A servo motor's shaft carries its rotor, brake and encoder at up to 4000 rpm, with gear oil at its outer end; stations are in mm behind the flange face. Its end at −30 is 14 h6, for a 5 × 5 × 20 key and an M4 screw, followed by a 15 mm lip seal (−2.4 to 1.6), a 15 mm ball bearing that locates it both ways (3 to 12), a fixed brake magnet of 18.5 bore (13 to 28), an 18 mm brake hub with a 3 × 3 × 6 key (31.42 to 39.42), a 16 mm rotor core with a 2.95 mm tab (43.5 to 93.5), a 13 mm ring (to 96.5), a 10 mm bearing (105 to 113) and a 6 mm encoder hub (119 to 126, bored 5.3 deep) with an M3 screw. It takes 200 N across at −15, 50 N inward and 3.6 N m; 20,000 a year.

Parts must go on from both ends, so diameters fall both ways from a 21 mm collar between hub and core, which both butt against. C45 is turned on centres; the seal's track is induction-hardened and the seats are ground. The track is ground to 14.95 mm, from −3.5 to the circlip groove: the front bearing passes freely, and the seal still has its h11. Were the track as thick as the bearing's seat, 15.005 mm, the bearing would be pressed on over it and could score it, and gear oil could then leak toward the brake.

The front bearing sits between a 17 mm shoulder and a circlip groove of 14.3 mm. That 17 mm neck passes the brake magnet with 0.75 mm of air, which keeps most of its flux out of the shaft. Reliefs 0.2 mm deep let the grinding wheel run out at the shoulders.

The front bearing carries 244 N. Bending peaks at the 14.6 mm relief at the rear end of its seat: 4350 N mm gives 14 MPa.

All three keyways lie on one side, for one milling set-up. The core's keyway runs 1.5 mm past each end of the core, so that its rounded ends stay clear of the tabs.

CAD program (build123d, mm):

```python
"""Shaft."""

import math
from build123d import *

LEAD_IN = 0.4
SLIP = 0.03  # play of a spigot in its bore
TAP_PITCH = {2: 0.4, 2.5: 0.45, 3: 0.5, 4: 0.7}
FRONT_BEARING = dict(bore=15, ring=20.4, outside=32, width=9)  # 6002
FRONT_BEARING_AT = 3
KEEPER_AT = FRONT_BEARING_AT + FRONT_BEARING["width"]
KEEPER_T = 1
CIRCLIP_GROOVE_D = 14.3
CIRCLIP_SLOT = 1.1
YOKE_AT = KEEPER_AT + KEEPER_T
YOKE_L = 15
AIR_GAP = 0.12
ARMATURE_T = 2.8
ARMATURE_AT = YOKE_AT + YOKE_L + AIR_GAP
DISC_AT = ARMATURE_AT + ARMATURE_T
HUB_BORE = 18
HUB_L = 8
HUB_AT = DISC_AT + 0.5  # clears the armature
HUB_KEY_W = 3
HUB_KEY_L = 6
HUB_KEY_SEAT = 1.8
STACK_AT, SHEET, SHEETS = 43.5, 0.5, 100
STACK_L = SHEET * SHEETS
STACK_END_AT = STACK_AT + STACK_L
CORE_BORE = 16
RING_BORE = 13
RING_T = 3
SHAFT_D, SHAFT_OUT, SHAFT_STEP_AT, SHAFT_BEVEL = 14, 30, -3.5, 0.5
KEY_W, KEY_L, KEYWAY_DEPTH = 5, 20, 3
END_THREAD = 15
SEAT_FIT = 0.005  # bearing seats k5, for bearings of clearance C3
SEAL_TRACK_D = 14.95  # h11 for the seal, and the front bearing passes it freely; the step up to its seat falls in the circlip groove
NECK_D, COLLAR_D, REAR_NECK_D, STUB_SHOULDER_D, STUB_D = 17, 21, 12.5, 8, 6
COLLAR_AT = HUB_AT + HUB_L
RELIEF_W, RELIEF_DEPTH, CORE_KEYWAY_W, CORE_KEYWAY_DEPTH = 1.1, 0.2, 3, 1.4
STUB_AT, SHAFT_END_AT, STUB_THREAD = 119, 124, 7.5
REAR_BEARING = dict(bore=10, ring=15.1, outside=26, width=8)  # 6000
REAR_BEARING_AT = 105
WAVE_AT = REAR_BEARING_AT + REAR_BEARING["width"]
HANG = (Align.CENTER, Align.CENTER, Align.MAX)


def tan(degrees):
    return math.tan(math.radians(degrees))


def outline(corners, plane=Plane.XY):
    """A polygon through corners (x, y) or (x, y, radius)."""
    if sum(a[0] * b[1] - a[1] * b[0] for a, b in zip(corners, corners[1:] + corners[:1])) < 0:
        corners = corners[::-1]
    with BuildSketch(plane) as sketch:
        with BuildLine():
            Polyline(*[c[:2] for c in corners], close=True)
        make_face()
        rounds = [c for c in corners if len(c) > 2 and c[2]]
        for radius in sorted({c[2] for c in rounds}):
            spots = [c[:2] for c in rounds if c[2] == radius]
            fillet([v for v in sketch.vertices() if any(math.dist((v.X, v.Y), s) < 1e-4 for s in spots)], radius)
    return sketch.sketch


def section(points):
    """Half the section of a round piece, through (diameter, z)."""
    return outline([(d / 2, z) for d, z in points], Plane.XZ)


def drill_depth(d, thread):
    return thread + 3 * TAP_PITCH[d]


def tapped_hole(d, thread, depth=None):
    """A blind tapped hole, from z = 0 downward, with the drill's point."""
    core, depth = d - TAP_PITCH[d], depth or drill_depth(d, thread)
    with BuildPart() as hole:
        revolve(section([(0, 0), (d, 0), (d, -thread), (core, -thread), (core, -depth), (0, -depth - core / 2 / tan(70))]), Axis.Z)
    return hole.part


def step(small, large, z, way=1, bevel=SHAFT_BEVEL):
    """A shoulder at z with a lead-in on the larger diameter, which lies that way from it."""
    return [(small, z), (large - 2 * bevel, z), (large, z + way * bevel)]


FRONT_SEAT_D, REAR_SEAT_D = FRONT_BEARING["bore"] + SEAT_FIT, REAR_BEARING["bore"] + SEAT_FIT
SHAFT_FRONT = [(SHAFT_D - 2 * SHAFT_BEVEL, -SHAFT_OUT), (SHAFT_D, SHAFT_BEVEL - SHAFT_OUT), (SHAFT_D, SHAFT_STEP_AT - 1), (SEAL_TRACK_D, SHAFT_STEP_AT),
               (SEAL_TRACK_D, FRONT_BEARING_AT - CIRCLIP_SLOT / 2), (FRONT_SEAT_D, FRONT_BEARING_AT - CIRCLIP_SLOT / 2),
               (FRONT_SEAT_D, KEEPER_AT), (NECK_D, KEEPER_AT), (NECK_D, HUB_AT - SHAFT_BEVEL), (HUB_BORE - SLIP, HUB_AT), (HUB_BORE - SLIP, COLLAR_AT), (COLLAR_D, COLLAR_AT)]
SHAFT_REAR = [(STUB_D - SLIP - 2 * LEAD_IN, SHAFT_END_AT), (STUB_D - SLIP, SHAFT_END_AT - LEAD_IN), (STUB_D - SLIP, STUB_AT), (STUB_SHOULDER_D, STUB_AT),
              *step(STUB_SHOULDER_D, REAR_SEAT_D, WAVE_AT + SHAFT_BEVEL, -1), (REAR_SEAT_D, REAR_BEARING_AT), (REAR_NECK_D, REAR_BEARING_AT),
              (REAR_NECK_D, STACK_END_AT + RING_T + 1), (RING_BORE - SLIP, STACK_END_AT + RING_T),
              *step(RING_BORE - SLIP, CORE_BORE - SLIP, STACK_END_AT - 0.2, -1, LEAD_IN), (CORE_BORE - SLIP, STACK_AT), (COLLAR_D, STACK_AT)]
SHAFT_GROOVES = [(CIRCLIP_GROOVE_D, FRONT_BEARING_AT - CIRCLIP_SLOT, CIRCLIP_SLOT), (FRONT_BEARING["bore"] - 2 * RELIEF_DEPTH, KEEPER_AT - RELIEF_W, RELIEF_W),
                 (CORE_BORE - 2 * RELIEF_DEPTH, STACK_AT, RELIEF_W), (REAR_BEARING["bore"] - 2 * RELIEF_DEPTH, REAR_BEARING_AT, RELIEF_W)]
HUB_KEY_AT = HUB_AT + HUB_L / 2 - 0.2
SHAFT_KEYWAYS = [(SHAFT_D / 2 - KEYWAY_DEPTH, KEY_W, -SHAFT_OUT - KEY_W, KEY_L - SHAFT_OUT),
                 (HUB_BORE / 2 - HUB_KEY_SEAT, HUB_KEY_W, HUB_KEY_AT - HUB_KEY_L / 2, HUB_KEY_AT + HUB_KEY_L / 2),
                 (CORE_BORE / 2 - CORE_KEYWAY_DEPTH, CORE_KEYWAY_W, STACK_AT - CORE_KEYWAY_W / 2, STACK_END_AT + CORE_KEYWAY_W / 2)]

with BuildPart() as shaft:
    revolve(section([(0, -SHAFT_OUT), *SHAFT_FRONT, *SHAFT_REAR[::-1], (0, SHAFT_END_AT)]), Axis.Z)
    for floor, z, width in SHAFT_GROOVES:
        revolve(section([(floor, z), (COLLAR_D, z), (COLLAR_D, z + width), (floor, z + width)]), Axis.Z, mode=Mode.SUBTRACT)
    for floor, width, start, end in SHAFT_KEYWAYS:
        with BuildSketch(Plane((floor, 0, (start + end) / 2), x_dir=(0, 0, 1), z_dir=(1, 0, 0))):
            SlotOverall(end - start, width)
        extrude(amount=COLLAR_D / 2, mode=Mode.SUBTRACT)
    for d, thread, end in ((4, END_THREAD, Location((0, 0, -SHAFT_OUT), (180, 0, 0))), (3, STUB_THREAD, Location((0, 0, SHAFT_END_AT)))):
        with Locations(end):
            add(tapped_hole(d, thread), mode=Mode.SUBTRACT)
            Cone(0, d / 2 + LEAD_IN, (d / 2 + LEAD_IN) / tan(30), align=HANG, mode=Mode.SUBTRACT)  # 60 degree centre

result = shaft.part
```
